A crossed roller bearing is filled through a radial hole in its inner ring. This piece closes the hole and carries the rollers across it.

Measure radii from the bearing's axis and heights from the roller plane.
- Hole: 9 mm across, centred on the roller plane, open to the ring's bore at radius 33.5.
- Raceway to continue: a 90 degree vee, symmetrical about the roller plane. Its flanks would meet at radius 38.01, and its lips are at radius 42.25. A relief of 0.5 radius lies at the point.
- The outer ring turns past at radius 42.75.
- Load: 0.9 kN from one roller, square to a flank, so 0.64 kN toward the bore.
- No step may be felt by the rollers, and nothing may stand into the bore.
- It must come out toward the bore when rollers are changed.

Rollers must cross the seam without a step, so the vee has to be ground with the plug fixed in its ring. That calls for a fastening that returns it to exactly the same place. I use a 2 mm cross dowel, reamed through ring and plug together. It stands midway between the plug's back and the relief, with 1.2 mm of steel or more on each side, and 1.7 off the middle, so the plug goes back only one way round. In double shear it sees 640 / 6.28 = 102 N/mm².

The plug is 8.98 across and 8.2 long. Its nose ends 0.55 short of the ring's lip, well clear of the outer ring. An M2.5 thread in the back, 1.8 to the other side, draws it out.

It is turned from 100Cr6, and only the vee is induction hardened. The steel round the dowel stays soft enough to ream.

The model, in FreeCAD:

```python
"""Loading plug. Carries the missing stretch of the inner raceway. Its axis is x; the origin is the middle of the roller circle."""

from math import radians, sqrt, tan
import FreeCAD as App
import Part
from FreeCAD import Vector

LEAD = 0.3
BREAK = 0.2
DRILL_POINT = 140
INNER_BORE = 67
ROLLER_PCD = 85
ROLLER_D = 6.35
RING_GAP = 0.5
LIP_D = ROLLER_PCD - RING_GAP
RACE_DEPTH = ROLLER_D / sqrt(2)  # from the pitch circle to the point of each 90 degree groove
RELIEF_R = 0.5                  # grinding relief and grease channel at that point, round so that the quench starts no crack
SEAT_PLAY = 0.02
PLUG_D, PLUG_L = 9, 8.2         # closes the hole that the rollers go in by. It is ground pinned in its ring, flush with the raceway
PIN_D = 2
PIN_AT = (35.75, 1.7)
PULL_D, PULL_PITCH, PULL_THREAD, PULL_DRILLED, PULL_Y = 2.5, 0.45, 2.5, 3.3, -1.8  # thread that the plug is drawn by

ORIGIN = Vector(0, 0, 0)
X, Y, Z = Vector(1, 0, 0), Vector(0, 1, 0), Vector(0, 0, 1)


def blind_thread(d, pitch, depth, drilled):
    """The room of a blind tapped hole, from z = 0 down: chamfer, thread, core hole and drill point."""
    core = (d - pitch) / 2
    points = [(0, 0), (0, -drilled - core / tan(radians(DRILL_POINT / 2))), (core, -drilled), (core, -depth), (d / 2, -depth), (d / 2, -BREAK), (d / 2 + BREAK, 0), (0, 0)]
    profile = Part.Face(Part.makePolygon([Vector(r, 0, z) for r, z in points]))
    return profile.revolve(ORIGIN, Z, 360)


def race(face_d, z):
    """The flanks of a 90 degree raceway in a face of that diameter, as (r, z): lower lip, the two ends at the relief, upper lip."""
    way = 1 if face_d > ROLLER_PCD else -1
    point = ROLLER_PCD / 2 + way * RACE_DEPTH
    lower = [(face_d / 2, abs(point - face_d / 2)), (point - way * RELIEF_R, RELIEF_R)]
    return [(r, z - h) for r, h in lower] + [(r, z + h) for r, h in reversed(lower)]


vee = [Vector(r, 0, z) for r, z in race(LIP_D, 0)]

plug = Part.makeCylinder((PLUG_D - SEAT_PLAY) / 2, PLUG_L, Vector(INNER_BORE / 2, 0, 0), X)
outer_end = INNER_BORE / 2 + PLUG_L
plug = plug.makeChamfer(LEAD, [e for e in plug.Edges if abs(e.CenterOfMass.x - outer_end) < 0.001])

groove = Part.Face(Part.Wire([
    Part.LineSegment(vee[0], vee[1]).toShape(),
    Part.Arc(vee[1], Vector(vee[1].x - RELIEF_R, 0, 0), vee[2]).toShape(),
    Part.LineSegment(vee[2], vee[3]).toShape(),
    Part.LineSegment(vee[3], vee[0]).toShape(),
])).revolve(ORIGIN, Z, 360)
groove.rotate(ORIGIN, Z, 180)  # keeps the seam of the groove clear of the plug
plug = plug.cut(groove)

plug = plug.cut(Part.makeCylinder(PIN_D / 2, 2 * PLUG_D, Vector(PIN_AT[0], PIN_AT[1], -PLUG_D)))

pull = blind_thread(PULL_D, PULL_PITCH, PULL_THREAD, PULL_DRILLED)
pull.rotate(ORIGIN, Y, -90)
pull.translate(Vector(INNER_BORE / 2, PULL_Y, 0))
plug = plug.cut(pull)

result = plug.removeSplitter()
Part.show(result)
```
